- Swinging link that carries one driven wheel of a 125 kg street robot and swings 6° each way.
- Datum: wheel axle; x towards the pivot, y up.
- Axle: a bearing housing, 58 mm across, passes through. Its flange and the gearbox are held by four M5 screws on a 70 mm circle.
- Pivot: a steel tube, 32 mm across, square to the link at x 150, welded in.
- Damper: a fork on an 8 mm shoulder screw at (68, 36), in a bush 10 mm across and 10 mm long.
- Stop: a fixed rubber bush, 16 mm across, on the line from axle to pivot, 75 mm from the pivot. It must end the swing both ways.
- Room at the pivot end: 50 mm between two plates.
- Load: 620 N upward, 76 mm outboard of the link; 215 N sideways at the ground, 143 mm below the axle.
- Wet and salty; 400 a year.

Everything passes square through the link, so it can be a flat plate: 10 mm S235, laser-cut and tumbled. The thickness matches the damper's bush, which is pressed into a reamed 10 mm hole and supported over its full length.

The wheel stands outboard, so the load mainly twists the plate: 620 × 0.076 + 215 × 0.143 = 78 N·m. The weakest section runs through the stop slot and the bush hole, where about 46 mm of the height is left. As a first estimate, shear there is 3 × 78,000 / (46 × 10²) = 51 MPa. The webs between the holes are narrow, so the peak may be near 90 MPa, still below the 135 MPa at which S235 yields in shear.

The plate is 92 mm high round the axle and narrows to 52 mm at the pivot. The stop needs no extra piece: the bush runs in a 17 mm wide arc slot, whose ends meet it at 6°. The tube's hole is 32.3 mm and the housing's 58.4 mm, so both slide in. The four screw holes are 5.5 mm.

CAD program (build123d, mm):

```python
"""Arm."""

import math
from build123d import *

ARM_T = 10
ARM_LONG = 150
ARM_SWING = 6
DAMPER_AT = (68, 36)
STOP_FROM_PIVOT = 75
STOP_D = 16
FORK_BUSH_D = 10  # ISO 3547 wrapped bush, pressed into a reamed hole in the arm
BOSS_D = 32
HOUSING_D = 58
GEAR_PCD = 70


def polar(radius, degrees):
    return radius * math.cos(math.radians(degrees)), radius * math.sin(math.radians(degrees))


def bolt_circle(diameter, count=4, start=45):
    return [polar(diameter / 2, start + 360 * k / count) for k in range(count)]


def outlined(points, radius=0, grow=0):
    """A polygon, moved out by grow, with its corners rounded."""
    with BuildSketch(mode=Mode.PRIVATE) as sketch:
        turn = sum(a[0] * b[1] - a[1] * b[0] for a, b in zip(points, (*points[1:], points[0])))
        Polygon(*(points if turn > 0 else points[::-1]), align=None)
        if grow:
            offset(amount=grow, kind=Kind.INTERSECTION)
        if radius:
            fillet(sketch.vertices(), radius)
    return sketch.sketch


def holes(d, places):
    """Round holes in the open sketch."""
    with Locations(*places):
        Circle(d / 2, mode=Mode.SUBTRACT)


swing = ARM_SWING - math.degrees(0.5 / STOP_FROM_PIVOT)
with BuildPart() as part:
    with BuildSketch() as sketch:
        add(outlined(((-46, -46), (20, -46), (ARM_LONG + 24, -21), (ARM_LONG + 24, 21), (DAMPER_AT[0] + 14, DAMPER_AT[1] + 10), (-46, 46))))
        fillet([v for v in sketch.vertices() if v.X < 0], 44)
        fillet([v for v in sketch.vertices() if v.X > ARM_LONG], 20)
        holes(HOUSING_D + 0.4, [(0, 0)])
        holes(5.5, bolt_circle(GEAR_PCD))
        holes(BOSS_D + 0.3, [(ARM_LONG, 0)])
        holes(FORK_BUSH_D, [DAMPER_AT])
        SlotArc(Edge.make_circle(STOP_FROM_PIVOT, Plane((ARM_LONG, 0, 0)), 180 - swing, 180 + swing), STOP_D + 1, mode=Mode.SUBTRACT)
    extrude(amount=ARM_T / 2, both=True)

result = part.part
```
